Across each jaw of a steel plate grab runs a member that passes the force of two outer legs to two inner arms. Measured from its middle, the arms are plates at 151 to 170 mm and the legs plates at 410 to 429 mm, all with 67.1 mm holes that it is welded into; at full grip each leg puts 8.6 kN·m of torque and 27 kN of side force into it. It works outdoors under repeated load, and 120 are needed a year.

Torque and bending act together here. A closed round section handles both and fits the round holes, so the piece is hollow bar, 66.7 mm outside, faced to length and chamfered.

With a 12.7 mm wall the torque gives 8,600,000 / 49,700 = 173 MPa. The side force on 240 mm of free length gives 6.5 kN·m, or 261 MPa. Together that is about 400 MPa. S355 would yield, so the bar is quenched and tempered 42CrMo4, welded with preheat. A 9.5 mm wall would raise the stresses by 15%.

The tube is 850 mm long and ends 4 mm inside each leg's outer face, which leaves a step for the weld. Both mouths have a 3 mm inner chamfer. Repeated full grips still limit the life of the welds, so their toes are ground smooth and want inspecting.

CAD program (CadQuery, mm):

```python
"""Upper tube."""

import cadquery as cq

LEG_OUT = 429
UPPER_D = 66.675
TUBE_END = LEG_OUT - 4
UPPER_WALL, UPPER_MOUTH = 12.7, 3  # this tube takes the jaw's torque

bore = UPPER_D - 2 * UPPER_WALL
result = (
    cq.Workplane("XY")
    .workplane(offset=-TUBE_END)
    .circle(UPPER_D / 2)
    .circle(bore / 2)
    .extrude(2 * TUBE_END)
    .edges(cq.selectors.RadiusNthSelector(0))
    .chamfer(UPPER_MOUTH)
)
```
